- Joins a lift motor to the end of a drone's boom and shelters its plugs.
- Datum: where the upright motor axis crosses the boom's axis.
- Motor: four M3 threads on a 25 mm circle; its shaft end needs an 11 mm hole. The bell, 57 mm across, turns 4.5 mm above the mounting face.
- Boom: 20 mm tube, ending 14 mm from the motor axis. A 3 × 6 mm grooved pin enters its upper wall 27 mm from that axis.
- A clamp cap, 38 mm wide, closes from below with two M3 screws, 30 mm apart and 27 mm from the motor axis; 8.5 mm of each screw is left for thread.
- Three plugs, 4.6 × 18 mm, on 2.6 mm leads lie under the motor; the leads rise to it beyond the shaft.
- Loads: 38 N up, 0.9 N m about the motor axis.
- 1,200 a year.

Threads, a close bore and a flat motor face in one small piece call for milled aluminium; 6061-T6 bar anodises well for outdoor use.

The mount is an upside-down tray, 32 mm wide with a round nose. A 3 mm top plate carries the motor and the walls are 1.5 mm. Bending is slight: 38 N × 14 mm = 0.5 N m at the boom's end, about 4 MPa. The pocket is 21 mm deep and open below, so nearly everything is cut from one side and the motor's screws and plugs can be reached.

Behind it the body widens to 38 mm to match the cap and holds the upper half of the tube over 22 mm. The cap's screws thread straight into it, and the pin keeps the tube from turning.

An 8 mm hole in the nose passes one plug beside two leads; its edges are broken by 0.4 mm to spare the insulation.

The part in FreeCAD (millimetres):

```python
"""Motor mount. A pod under the motor, hollow for its screws and leads. The boom comes from +y."""

import math
import FreeCAD as App
import Part
from FreeCAD import Vector

M3_CLEAR = 3.4
BOOM_D = 20
CLAMP_W = 38
CLAMP_PITCH = 30
CLAMP_GAP = 1
MOUNT_TOP, MOUNT_LOW, MOUNT_PLATE, MOUNT_HALF, MOUNT_WALL, MOUNT_NOSE, MOUNT_SEAT = 13, -11, 3, 16, 1.5, -11, (14, 36)
MOUNT_STEP, MOUNT_CLAMP_Y, WIRE_HOLE, WIRE_BREAK, WIRE_R = 9, 27, 8, 0.4, 20.5  # a bullet plug passes the hole beside two leads
GROOVED_PIN_D = 3
MOTOR_PCD = 25
SHAFT_HOLE = 11
sin, cos = (lambda degrees, f=f: f(math.radians(degrees)) for f in (math.sin, math.cos))


def grid(dx, dy):
    return [(i * dx / 2, j * dy / 2) for j in (-1, 1) for i in (-1, 1)]


def cross(pcd):
    return grid(pcd * cos(45), pcd * cos(45))


def block(x, y, z):
    """A box between two values on each axis."""
    return Part.makeBox(x[1] - x[0], y[1] - y[0], z[1] - z[0], Vector(x[0], y[0], z[0]))


def span(middle, size):
    return middle - size / 2, middle + size / 2


def rod(a, b, d):
    a, b = Vector(a), Vector(b)
    return Part.makeCylinder(d / 2, (b - a).Length, a, b - a)


def outline(arcs):
    """A face at MOUNT_LOW from arcs (x, y, radius, start, end), joined by straight lines."""
    points = [
        [Vector(x + r * cos(t), y + r * sin(t), MOUNT_LOW) for t in (start, (start + end) / 2, end)]
        for x, y, r, start, end in arcs
    ]
    edges = []
    for i, arc in enumerate(points):
        last = points[i - 1][2]
        if (arc[0] - last).Length > 1e-6:
            edges.append(Part.LineSegment(last, arc[0]).toShape())
        edges.append(Part.Arc(*arc).toShape())
    return Part.Face(Part.Wire(edges))


def circles(places, d):
    """Cylinders from z = 0 to the top of the mount."""
    return [Part.makeCylinder(d / 2, MOUNT_TOP, Vector(x, y, 0)) for x, y in places]


CLAMP_SCREWS = (-CLAMP_PITCH / 2, CLAMP_PITCH / 2)


def mount_plan():
    corner, blend = 3, 5
    x = CLAMP_W / 2 - corner
    low, high = MOUNT_SEAT[0] + 4 + corner, MOUNT_SEAT[1] - corner
    # the blend touches the pod's side and the clamp's rounded corner
    blend_x = MOUNT_HALF + blend
    lean = math.degrees(math.acos((blend_x - x) / (corner + blend)))
    blend_y = low - (corner + blend) * sin(lean)
    return outline([
        (0, MOUNT_NOSE, MOUNT_HALF, 180, 360),
        (blend_x, blend_y, blend, 180, 180 - lean),
        (x, low, corner, -lean, 0),
        (x, high, corner, 0, 90),
        (-x, high, corner, 90, 180),
        (-x, low, corner, 180, 180 + lean),
        (-blend_x, blend_y, blend, lean, 0),
    ])


def mount_pocket():
    half = MOUNT_HALF - MOUNT_WALL
    r = 4.5
    return outline([
        (0, MOUNT_NOSE, half, 180, 360),
        (half - r, MOUNT_SEAT[0] - r, r, 0, 90),
        (r - half, MOUNT_SEAT[0] - r, r, 90, 180),
    ])


mount = mount_plan().extrude(Vector(0, 0, MOUNT_TOP - MOUNT_LOW))
mount = mount.cut(mount_pocket().extrude(Vector(0, 0, MOUNT_TOP - MOUNT_PLATE - MOUNT_LOW)))
mount = mount.cut(block(span(0, 2 * CLAMP_W), (MOUNT_STEP, 2 * MOUNT_SEAT[1]), (MOUNT_LOW, CLAMP_GAP / 2)))
mount = mount.cut(rod((0, MOUNT_SEAT[0] - 1, 0), (0, 2 * MOUNT_SEAT[1], 0), BOOM_D))

holes = circles(cross(MOTOR_PCD), M3_CLEAR)
holes += circles([(0, 0)], SHAFT_HOLE)  # clears the shaft's end
holes += circles([(0, -WIRE_R)], WIRE_HOLE)
holes += circles([(0, MOUNT_CLAMP_Y)], GROOVED_PIN_D)
holes += circles([(x, MOUNT_CLAMP_Y) for x in CLAMP_SCREWS], 3)
mount = mount.cut(holes).removeSplitter()

wire_edges = [e for e in mount.Edges if isinstance(e.Curve, Part.Circle) and abs(e.Curve.Radius - WIRE_HOLE / 2) < 0.01]
mount = mount.makeChamfer(WIRE_BREAK, wire_edges)  # spares the leads

result = mount
Part.show(result)
```
